To clamp a pen in its V-shaped seat, a plotter needs an arm that reaches round the barrel and carries an M4 thumb screw. The datum is the holder's tilt axis, with y out from the plate behind it and z along the pen. The seat is a block with its side face at x = -14, from y = 0 to 11, and takes two M3 screws at y = 4.5, z = -12.75 and -5.25. Pens are 7 to 12 mm across with their axis at x = -7, and the front of the barrel lies between y = 14.7 and 20.8. The thumb screw presses at z = -9 with up to 50 N.

The holder tilts with its back sliding on the plate at y = 0, which the arm must not scrape. At the end of travel a wheel passes at x = -19. Plan for 1,500 a year.

One L-shaped strip does the job: laser-cut 4 mm mild steel, 16 wide, bent once and blackened. The holes are drilled and tapped afterwards in a jig, so the bend's tolerance does not move the thumb screw off the pen.

The thumb screw's 50 N acts 9 mm from the middle of the long leg. That is 450 N mm over a modulus of 16 x 4² / 6 = 43 mm³, about 11 MPa, and about 30 MPa beside the countersunk holes. The thickness also gives the M4 thread 4 mm of length.

The front leg's inner face lies at y = 25.5, which leaves 4.7 mm in front of the thickest pen. The inside bend radius is 4.

With 4 mm of steel on the seat's side, the outside is at x = -18, only 1 mm from the passing wheel. The M3 screws are therefore countersunk flush. The root starts at y = 0.3, clear of the plate. The free end has 3 mm corner radii, since fingers work there.

CAD program (build123d, mm):

```python
"""Pen hook. Reaches round the pen and carries the thumb screw."""

from build123d import *

CLEAR = {2: 2.2, 3: 3.4, 4: 4.5, 5: 5.5}  # clearance holes by thread
PEN_X = -7
CRADLE_X = (-14, 6)
HOOK_T, HOOK_R, HOOK_W, HOOK_Z, HOOK_ROOT, HOOK_FRONT, HOOK_END, HOOK_NOSE_R = 4, 4, 16, -9, 0.3, 29.5, 0, 3
HOOK_SCREW_Y = 4.5
HOOK_SCREW_PITCH = 7.5


def row(count, pitch):
    return [(k - (count - 1) / 2) * pitch for k in range(count)]


SINK_D = 6.8
HOOK_SCREWS = [(HOOK_SCREW_Y, HOOK_Z + z) for z in row(2, HOOK_SCREW_PITCH)]

inside, outside, front = CRADLE_X[0], CRADLE_X[0] - HOOK_T, HOOK_FRONT - HOOK_T
with BuildPart() as hook:
    with BuildSketch(Plane.XY.offset(HOOK_Z)) as section:
        Polygon((outside, HOOK_ROOT), (inside, HOOK_ROOT), (inside, front), (HOOK_END, front), (HOOK_END, HOOK_FRONT), (outside, HOOK_FRONT), align=None)
        fillet(section.vertices().sort_by_distance((inside, front, 0))[0], HOOK_R)
        fillet(section.vertices().sort_by_distance((outside, HOOK_FRONT, 0))[0], HOOK_R + HOOK_T)
    extrude(amount=HOOK_W / 2, both=True)
    fillet(hook.edges().filter_by(Axis.Y).group_by(Axis.X)[-1], HOOK_NOSE_R)
    with Locations(*[Plane((outside, y, z), z_dir=(-1, 0, 0)) for y, z in HOOK_SCREWS]):
        CounterSinkHole(CLEAR[3] / 2, SINK_D / 2, counter_sink_angle=90)  # flush, to pass the truck's wheel
    with Locations(Plane((PEN_X, HOOK_FRONT, HOOK_Z), z_dir=(0, 1, 0))):
        Hole(4 / 2)  # M4

result = hook.part
```
